- Holds the collar of a Ø34 gripper hose beside the post that carries it on a robot's wrist.
- Datum: the middle of the post's top face, 50 × 15 mm, with two M6 threads at x = ±14.
- Collar: Ø70 outside, Ø41 inside, standing on this part with its axis at (42, 30). Two M6 screws at (13, 30) and (71, 30) pass down through it and take nuts underneath.
- The hose passes straight through.
- Take 100 N of hose pull, in any direction, reversing with every swing. It acts at (232, 17) and comes in through the collar.
- The fitter's hands and the hose come close, so no sharp corners.
- 300 a year.

The post's top and the collar's foot are flat and parallel, so a flat plate between them needs no bend. I cut it by laser from 6 mm mild steel, tumble its edges and powder-coat it.

The outline is one band round three circles: 8.5 mm round each post screw and 37 mm round the collar. That leaves no corner for the hose to catch, and the plate stands out only 1 mm past the post's broad sides and 2 mm past the collar.

The hose's hole is Ø41 like the collar's bore, with 3.5 mm of air round the hose. Between hole and screw holes 5 mm remain.

The hose pulls 233 mm from the post's middle. A pull of 100 N makes 23 N m there. A strip only 26 mm wide would bear that at 150 MPa, and the plate is wider. Thinner sheet would give more under each swing.

The model, in CadQuery:

```python
"""Hose shelf."""

from math import acos, atan2, cos, degrees, hypot, radians, sin
import cadquery as cq


def polar(eye, angle):
    x, y, r = eye
    return (x + r * cos(radians(angle)), y + r * sin(radians(angle)))


THICK_SHEET = 6
CLEAR = {3: 3.4, 4: 4.5, 5: 5.5, 6: 6.6, 8: 9, 10: 11, 12: 13.5, 16: 17.5, 20: 22}
COLLAR_BORE = 41
COLLAR_D = 70
COLLAR_PCD = 58
BAR_T = 15
BAR_SCREWS = [(s * 14, 0) for s in (1, -1)]
COLLAR_ON = (42, 30)


def outline(eyes):
    """The closed wire around eyes (x, y, r) that are listed anticlockwise."""
    normals = [
        degrees(atan2(yb - ya, xb - xa) - acos((ra - rb) / hypot(xb - xa, yb - ya)))
        for (xa, ya, ra), (xb, yb, rb) in zip(eyes, eyes[1:] + eyes[:1])
    ]
    rim = cq.Workplane("XY").moveTo(*polar(eyes[0], normals[-1]))
    for k, eye in enumerate(eyes):
        before, after = normals[k - 1], normals[k]
        turn = (after - before) % 360
        if k:
            rim = rim.lineTo(*polar(eye, before))
        rim = rim.threePointArc(polar(eye, before + turn / 2), polar(eye, after))
    return rim.close()


bar_eyes = [(x, y, BAR_T / 2 + 1) for x, y in BAR_SCREWS[::-1]]
collar_eye = (*COLLAR_ON, COLLAR_D / 2 + 2)
collar_screws = [(COLLAR_ON[0] + s * COLLAR_PCD / 2, COLLAR_ON[1]) for s in (1, -1)]

# A plate that is clamped under a collar and screwed to the end of a bar.
result = (
    outline([*bar_eyes, collar_eye])
    .extrude(THICK_SHEET)
    .faces(">Z")
    .workplane(origin=(0, 0, THICK_SHEET))
    .pushPoints([COLLAR_ON])
    .hole(COLLAR_BORE)
    .faces(">Z")
    .workplane(origin=(0, 0, THICK_SHEET))
    .pushPoints(collar_screws + BAR_SCREWS)
    .hole(CLEAR[6])
)
```
